- Carries one suction cup of a facade robot and leads its air. Datum: the front end, with the cup fully out.
- Front: a cup holder with a G1/8 thread 8 long. Back: a hose elbow with a G1/8 thread 6 long; its hose leaves 12 behind its seat, is 11.2 across there, and must clear a plate whose back is at 277.
- It slides up to 86 in a plastic sleeve with a 16.1 bore, at 97 to 132, behind a wiper for 16 rods.
- Two 1.3 thick retaining clips for a 12 groove: one holds a spring seat whose front is at 145.5, the other lies behind a carrier whose back is at 186.5.
- Loads: 35 N along it; up to 35 N across at the cup's lip, 135 ahead of the sleeve at work.
- Flow 8 l/min. Wet, with grit. 200 a year.

Sleeve and wiper call for a 16 mm rod, the air for a bore. Thick-walled stainless 304 tube gives both and stands the water. It is ground to 15.95 mm, for 0.15 mm of play in the sleeve and a smooth face for the wiper.

The bore is 8 mm. Across the sleeve's mouth, 35 × 135 = 4,725 N mm on 373 mm³ makes 13 MPa.

Both ends have a G1/8 port with 10 mm of thread, more than either fitting needs. Round it 3.1 mm of wall remains.

The clip grooves are 12 mm in diameter and 1.35 mm wide, at 144.15 and 186.5 mm. They leave 2 mm of wall over the bore, ample for 35 N.

At 274 mm long, the stem puts the hose's near side at 274 + 12 - 5.6 = 280.4 mm, 3.4 mm behind the plate. Chamfers at both ends spare the wiper's lip in assembly. The clip grooves have sharp edges that could cut it, so the stem must go in from behind, front end first; then they never reach the wiper.

The part in CadQuery (millimetres):

```python
"""Stem."""

import cadquery as cq

G18_D = 9.73
G18_CORE = 8.8
LEAD_IN = 0.5
RUNNING = 0.05
SEAM_Y = 120
TUBE_H = 60
FRAME_BACK = SEAM_Y + TUBE_H / 2
CUP_Y = -121
STEM_D = 16
STEM_BORE = 8
STEM_L = 274
CUP_STROKE = 70
COLLAR_L = 2.5
BUSHING = (21, 57, 42, 6, 32, 6)
CARRIER_T = 4
CARRIER_BACK = FRAME_BACK - COLLAR_L - CUP_STROKE - BUSHING[3] - BUSHING[5]
CARRIER_Y = CARRIER_BACK - CARRIER_T
SPRING_L = 34
SEAT_FLANGE = 3
SEAT_Y = CARRIER_Y - SPRING_L - SEAT_FLANGE
CLIP_GROOVE, CLIP_T, CLIP_W = 12, 1.3, 1.35  # DIN 6799
CLIP_Y = (SEAT_Y - CLIP_T, CARRIER_BACK)


def ring(bore, outside, length):
    return cq.Workplane("XY").circle(outside / 2).circle(bore / 2).extrude(length)


STEM_GROOVES = [CLIP_Y[0] - CUP_Y - (CLIP_W - CLIP_T), CLIP_Y[1] - CUP_Y]
PORT_DEPTH = 10

stem = (
    ring(STEM_BORE, STEM_D - RUNNING, STEM_L)
    .edges(cq.selectors.RadiusNthSelector(-1))
    .chamfer(LEAD_IN)
)
for z in STEM_GROOVES:
    stem = stem.cut(ring(CLIP_GROOVE, STEM_D + 1, CLIP_W).translate((0, 0, z)))
for end in (">Z", "<Z"):
    stem = stem.faces(end).workplane(origin=(0, 0, 0)).hole(G18_D, PORT_DEPTH)
    stem = stem.faces(end).workplane(origin=(0, 0, 0)).hole(G18_CORE, PORT_DEPTH + 3)

result = stem
```
